This part joins two gearmotors and a battery box into a balancing car. Datum: floor under the axle's middle; x along the axle, y rearward, z up, mm.

- Gearmotors: faces at x = ±58.5, looking outward, centres at z = 40.5. Six M3 threads, 4 deep, on a 31 circle, two level with the centre. Boss 12 across, 4.5 long, at z = 33.5; 6 mm shaft to 18.5 from the face. Each motor reaches 53.4 inward.
- Box: seats at z = 64.5, M2.5 screws from below at (±39, ±30).
- Sensors: M3 standoffs (4.2 holes) at y = -33, x = ±9.25 and ±24.
- Accessories: 2.5 holes at (±51, ±26).
- Cable grommets: 19 × 8 slots, long in y, at x = -15.2, y = -20.5 and 23.
- Tyres: 67 across, inner sides at x = ±71.25, 24 N each at x = ±84.5.

Unladen, with its mass centre about 30 mm above the axle, the car topples both ways; a platform edge at y = ±38.5, z = 138 must stay off the floor. 2,000 a year, no press tools.

Both motor faces must stay parallel and in line, so one sheet carries them: 2 mm aluminium 5052, laser-cut, with a cheek folded down at each end. The deck sees 24 × 45.5 = 1,100 N mm between the box seats. Beside the two cable slots 38 mm of width is left, which gives about 43 MPa against a yield near 190.

Between the motors' tails only 117 - 2 × 53.4 = 10.2 mm is free, less than the 18.5 mm of shaft. Each 12.6 mm boss hole is therefore open downward through a 6.5 mm gate, and the shaft enters from below. The motor holes are countersunk 5.5 mm wide, which takes 1.25 mm of a head up to 1.65 mm high. The heads stand up to 0.4 mm proud, still 10 mm clear of the tyres.

The cheeks narrow downward in a V round the gearbox. The skids are flat tongues 20 mm wide, in which the deck runs out at each corner to y = ±65. They make the car 130 mm long. Tabs folded inward from the cheeks' edges would keep it shorter: they would reach y = ±38.5 at z = 60 and touch the floor at about 80° of tilt, with the platform's edge still 13 mm up.

Such tabs do not keep the edge up in a fall. They then stand 33 mm out from the axle and the mass centre 29.6 mm, at a height of 38.5 mm. A rise of √(38.5² + 3.4²) - 38.5 = 0.15 mm carries the car over them, and it arrives from a drop of 25 mm. The tongues touch at about 52°, with the platform's edge 67 mm up. To pass over their lower edge, at z = 62.5, the mass centre must rise to √(65² + 1²) = 65 mm. Upright it stands at 33.5 + 30 = 63.5 mm, so a fall from rest cannot carry the car over. Hard falls may bend a tongue; at 15° upward its edge is still 64 mm from the mass centre. The sum leaves out a fall at driving speed, in which the tongues may catch on the floor. A fall each way, from rest and at full speed, has to prove it before the batch is cut.

CAD program (build123d, mm):

```python
"""Base."""

import math
from build123d import *

TYRE_D = 67
AXLE_Z = TYRE_D / 2
SHAFT_OFFSET = 7
MOTOR_Z = AXLE_Z + SHAFT_OFFSET
SIDES = (-1, 1)
M2_5 = 2.5
M3 = 3
CLEAR = {M2_5: 2.9, M3: 3.4}
FLAT_HEAD = 5.5  # ISO 7046 M3
STANDOFF_D = 4.2
BASE_L, BASE_W, BASE_T, BASE_R = 121, 76, 2, 2
BASE_TOP = 64.5
BASE_BEND = BASE_R + BASE_T
DECK_X, CHEEK_TOP = BASE_L / 2 - BASE_BEND, BASE_TOP - BASE_BEND
FACE_X = BASE_L / 2 - BASE_T
CHEEK_R, CHEEK_ANGLE = 19.4, 30
CHEEK_SIN, CHEEK_COS = math.sin(math.radians(CHEEK_ANGLE)), math.cos(math.radians(CHEEK_ANGLE))
CHEEK_Y = (CHEEK_R + (CHEEK_TOP - MOTOR_Z) * CHEEK_SIN) / CHEEK_COS
WINDOW = [(14.5, 58.3), (30, 58.3), (25.8, 51), (19.5, 51)]  # kept one thickness off the bends
WINDOW_R = 1.5
SKID_W, SKID_Y, SKID_R = 20, 65, 4  # tongues at the deck's corners, too long for a fall from rest to carry the car over
BOSS_HOLE, SHAFT_GATE = 12.6, 6.5  # the gate lets the second motor in past the first
DECK_HOLE, DECK_HOLE_AT = 2.5, (51, 26)
PORT_D, PORT_AT = 19, (35.5, 13.5)
STRAP_SLOT, STRAP_SLOT_AT = (16, 7), (35.5, -11.5)
WIRE_SLOT = (19, 8)
SLOT_X = -15.2
RISER_Y = {-1: -20.5, 1: 23}
SENSOR_X = (-24, -9.25, 9.25, 24)
SENSOR_Y = -33
FOOT_AT = (39, 30)
FEET = [(s * FOOT_AT[0], t * FOOT_AT[1]) for s in SIDES for t in SIDES]
BOLT_CIRCLE = 31


def polar(radius, angle):
    return Vector(radius * math.cos(math.radians(angle)), radius * math.sin(math.radians(angle)))


BOLTS = [polar(BOLT_CIRCLE / 2, 60 * k) for k in range(6)]  # JGB37 face: six M3 on a 31 circle
MOTOR_HOLES = [(BASE_L / 2, p.X, MOTOR_Z + p.Y) for p in BOLTS]


def bend_section(inner, thickness):
    """A quarter ring in the first quadrant."""
    with BuildSketch() as section:
        Circle(inner + thickness)
        Circle(inner, mode=Mode.SUBTRACT)
        Rectangle(inner + thickness, inner + thickness, align=Align.MIN, mode=Mode.INTERSECT)
    return section.sketch


def bend(centre, first, second, length, inner, thickness):
    """A sheet's bend about centre, between the outward directions first and second; it runs along first x second."""
    plane = Plane(centre, x_dir=first, z_dir=Vector(first).cross(Vector(second)))
    with BuildPart() as corner:
        extrude(plane * bend_section(inner, thickness), amount=length, dir=plane.z_dir)
    return corner.part


def deck_outline():
    with BuildSketch() as deck:
        Rectangle(2 * DECK_X - SKID_W, BASE_W)
        with GridLocations(2 * DECK_X - SKID_W, 0, 2, 1):
            RectangleRounded(SKID_W, 2 * SKID_Y, SKID_R)
        fillet(deck.vertices().filter_by(lambda v: abs(abs(v.Y) - BASE_W / 2) < 0.1), SKID_R)  # the tongues' roots
        with GridLocations(2 * DECK_HOLE_AT[0], 2 * DECK_HOLE_AT[1], 2, 2):
            Circle(DECK_HOLE / 2, mode=Mode.SUBTRACT)
        with Locations(FEET):
            Circle(CLEAR[M2_5] / 2, mode=Mode.SUBTRACT)
        with Locations([(x, SENSOR_Y) for x in SENSOR_X]):
            Circle(STANDOFF_D / 2, mode=Mode.SUBTRACT)
        for s in SIDES:
            with Locations((s * PORT_AT[0], PORT_AT[1])):
                Circle(PORT_D / 2, mode=Mode.SUBTRACT)
            with Locations((s * STRAP_SLOT_AT[0], STRAP_SLOT_AT[1])):
                RectangleRounded(*STRAP_SLOT, 2, mode=Mode.SUBTRACT)
            with Locations((SLOT_X, RISER_Y[s])):
                SlotOverall(*WIRE_SLOT, rotation=90, mode=Mode.SUBTRACT)
    return deck.sketch


def cheek_outline():
    """A cheek in y and z."""
    y, z = CHEEK_R * CHEEK_COS, MOTOR_Z - CHEEK_R * CHEEK_SIN
    with BuildSketch() as window:
        Polygon(*WINDOW[::-1], align=None)
        fillet(window.vertices(), WINDOW_R)
    with BuildSketch() as cheek:
        with BuildLine():
            Polyline((y, z), (CHEEK_Y, CHEEK_TOP), (-CHEEK_Y, CHEEK_TOP), (-y, z))
            ThreePointArc((-y, z), (0, MOTOR_Z - CHEEK_R), (y, z))
        make_face()
        with Locations((0, AXLE_Z)):
            Circle(BOSS_HOLE / 2, mode=Mode.SUBTRACT)
            Rectangle(SHAFT_GATE, CHEEK_R, align=(Align.CENTER, Align.MAX), mode=Mode.SUBTRACT)
        add([window.sketch, window.sketch.mirror(Plane.YZ)], mode=Mode.SUBTRACT)
    return cheek.sketch


with BuildPart() as base:
    add(bend((DECK_X, CHEEK_Y, CHEEK_TOP), (1, 0, 0), (0, 0, 1), 2 * CHEEK_Y, BASE_R, BASE_T))
    extrude(Plane.YZ.offset(FACE_X) * cheek_outline(), amount=BASE_T, dir=(1, 0, 0))
    with Locations([Plane(at, z_dir=(1, 0, 0)) for at in MOTOR_HOLES]):
        CounterSinkHole(CLEAR[M3] / 2, FLAT_HEAD / 2, BASE_T + 1, 90)
    mirror(about=Plane.YZ)
    extrude(Plane.XY.offset(BASE_TOP) * deck_outline(), amount=BASE_T, dir=(0, 0, -1))

result = base.part
```
